A model aircraft's wing panel has a box spar with two upright webs of 2 mm cedar. A joining tube enters the box and bears in two bulkheads, and the webs need local strengthening there. Design the piece that does it, one for each web.

- Datum: middle of the first bulkhead, with distances counted outboard along the spar.
- Bulkheads: 6 mm thick, at 0 and 140 mm. Each has a tab 12 mm high at mid-depth that passes through to the web.
- Gap between the spar's flanges: 41.6 mm at 0, tapering evenly to 39.8 mm at 140.
- The shorter web begins at −10.8 mm. The box is clear outboard for 300 mm.
- Load: the tube puts a couple of 54 N m into the two bulkheads.
- The same piece should suit front and rear webs, left and right.
- Eight a year.

The couple puts 54 / 0.14 = 386 N of shear into the two webs between the bulkheads. At a tab slot only about 28 mm of web height is left, so bare 2 mm cedar would see 386 / (2 × 2 × 28) = 3.4 MPa, which is uncomfortable for wood along the grain. One millimetre of plywood glued to each web's inner face brings the average down to 2.3 MPa, and its crossed plies resist splitting from the slot's corners.

The piece runs from 10 mm inboard of the first bulkhead to 30 mm past the second, 180 mm in all, so that the load passes into the bare web beyond the last slot. It fills the height between the flanges and follows their taper. Two slots let the bulkheads' tabs through with 0.12 mm of play on each side. It is a flat laser-cut piece without a hand, and turned over it serves the other side.

The model, in FreeCAD:

```python
"""Web doubler.

x runs outboard from a point 28.7 mm inboard of the first bulkhead's middle, and y runs up from mid-depth.
Distances along the spar are counted from the aircraft's centreline, which puts the first bulkhead at 300."""

import FreeCAD as App
import Part
from FreeCAD import Vector
from math import atan, cos, radians, tan

HALF_SPAN = 1500
ROOT_X = 255
PLAY = 0.12
TAB = 12
SPAR_SWEEP = 20
SPAR_WIDTH, SPAR_DEPTH = (98, 68), (47, 30)  # at the root joint and at the tip
FLANGE_T = 2.5
WEB_T = 2
ROOT_JOINER_AT = (300, 440)  # bulkheads along the spar
STOUT_T, DOUBLER_T, DOUBLER_AT = 6, 1, (290, 470)  # the joining tube's bulkheads; plywood on the webs beside the tube

a0, a1 = ROOT_X / cos(radians(SPAR_SWEEP)), HALF_SPAN / cos(radians(SPAR_SWEEP))
SLANT = atan((SPAR_WIDTH[0] - SPAR_WIDTH[1]) / 2 / (a1 - a0))  # of the web to the spar's axis
TAPER = (SPAR_DEPTH[0] - SPAR_DEPTH[1]) / 2 / (a1 - a0)

# A square-cut edge on a sheet t thick clears a slanted bound at the nearer of its two faces.
INSET = DOUBLER_T / 2 * tan(SLANT)


def along_web(a):
    """x on the doubler's middle plane of a point a along the spar."""
    return (a - a0) / cos(SLANT) + (WEB_T + DOUBLER_T / 2) * tan(SLANT)


def half_depth(a):
    """From mid-depth to the inside of a flange."""
    return SPAR_DEPTH[0] / 2 - FLANGE_T - TAPER * (a - a0)


def plate(t, corners):
    """A flat piece, t thick about z = 0."""
    points = [Vector(x, y, -t / 2) for x, y in corners]
    return Part.Face(Part.makePolygon(points + points[:1])).extrude(Vector(0, 0, t))


def bulkhead_slot(a):
    x0 = along_web(a - STOUT_T / 2 - PLAY) - INSET
    x1 = along_web(a + STOUT_T / 2 + PLAY) + INSET
    height = TAB + 2 * PLAY
    return Part.makeBox(x1 - x0, height, 3 * DOUBLER_T, Vector(x0, -height / 2, -1.5 * DOUBLER_T))


start, end = DOUBLER_AT
x0, x1 = along_web(start) + INSET, along_web(end) - INSET
y0, y1 = half_depth(start), half_depth(end)
outline = [(x0, -y0), (x1, -y1), (x1, y1), (x0, y0)]

result = plate(DOUBLER_T, outline).cut([bulkhead_slot(a) for a in ROOT_JOINER_AT])
Part.show(result)
```
